- Seats the front bearing of a servo motor in an aluminium housing, whose bare bore would wear and grow with heat.
- Datum: a ledge at the bottom of the housing's bore. The bore is 53.00 mm; the ledge has a 42 mm hole.
- Bearing: 47 mm outside, 14 mm wide, its inner face 2.5 mm above the ledge. The outer ring's side face is 3.4 mm wide.
- A cap comes down the same bore and clamps the outer ring at 16.5 mm. It must touch nothing else there.
- Load: 600 N across, and the cap's clamping force along the axis.
- The housing is still hot from 220 °C when this part goes in. It works at up to 100 °C, and the part must stay tight.
- The bearing's seat must end up true to the housing.
- 3,000 a year.

Steel keeps the bearing's fit as the housing warms, so this is a ring of C45, turned from bar.

Its outside is 53.07 mm. At 100 °C the aluminium outgrows it by 53 × 9.4e-6 × 80 = 0.04 mm, which leaves 0.03 mm of grip. The grip is gone once the housing is about 62 K warmer than the ring. To go in freely, with 0.05 mm of play, it must be 0.12 / (53 × 21.4e-6) = about 106 K warmer, so the ring goes in before the housing has cooled from 220 °C to 130 °C.

Shrinking squeezes the ring, so the 47.01 mm seat is bored after it is fitted. That also makes it true to the housing. The wall is 3 mm.

A lip 2.5 mm thick sets the bearing's height. Its 41 mm hole leaves 3 mm under the outer ring. The ledge backs most of that width, so the clamping force passes straight through in compression.

The ring is 16 mm high and ends 0.5 mm below the cap's nose, which therefore lands on the bearing alone. Small chamfers lead both parts in.

The part in CadQuery (millimetres):

```python
"""Front sleeve."""

import cadquery as cq

LEAD_IN = 0.5
FRONT_BEARING, FRONT_BEARING_Z = (20, 47, 14, 28.6), 157  # 6204: bore, outside, width, inner ring
FRONT_SLEEVE_D = 53
SLEEVE_GRIP = 0.07
SLEEVE_LIP = 3
SLEEVE_PLAY = 0.01  # H6, bored after the sleeve is shrunk in
FRONT_SLEEVE_Z = (154.5, 170.5)


FRONT_SLEEVE = dict(outside=FRONT_SLEEVE_D + SLEEVE_GRIP, seat=FRONT_BEARING[1] + SLEEVE_PLAY, hole=FRONT_BEARING[1] - 2 * SLEEVE_LIP,
                    floor=FRONT_BEARING_Z - FRONT_SLEEVE_Z[0], height=FRONT_SLEEVE_Z[1] - FRONT_SLEEVE_Z[0])


def sleeve_lines(outside, seat, hole, floor, height):
    """A sleeve's outside and inside (radius, z), each from its mouth down."""
    r, s = outside / 2, seat / 2
    outer = [(r, height), (r, LEAD_IN), (r - LEAD_IN, 0)]
    inner = [(s + LEAD_IN, height), (s, height - LEAD_IN), (s, floor), (hole / 2, floor), (hole / 2, 0)]
    return outer, inner


def bearing_sleeve(**sizes):
    """A steel seat that is shrunk into the aluminium and then bored true to it; its lip lies on z = 0."""
    outer, inner = sleeve_lines(**sizes)
    return (
        cq.Workplane("XZ")
        .polyline([*outer, *inner[::-1]])
        .close()
        .revolve(360, (0, 0, 0), (0, 1, 0))
    )


result = bearing_sleeve(**FRONT_SLEEVE)
```
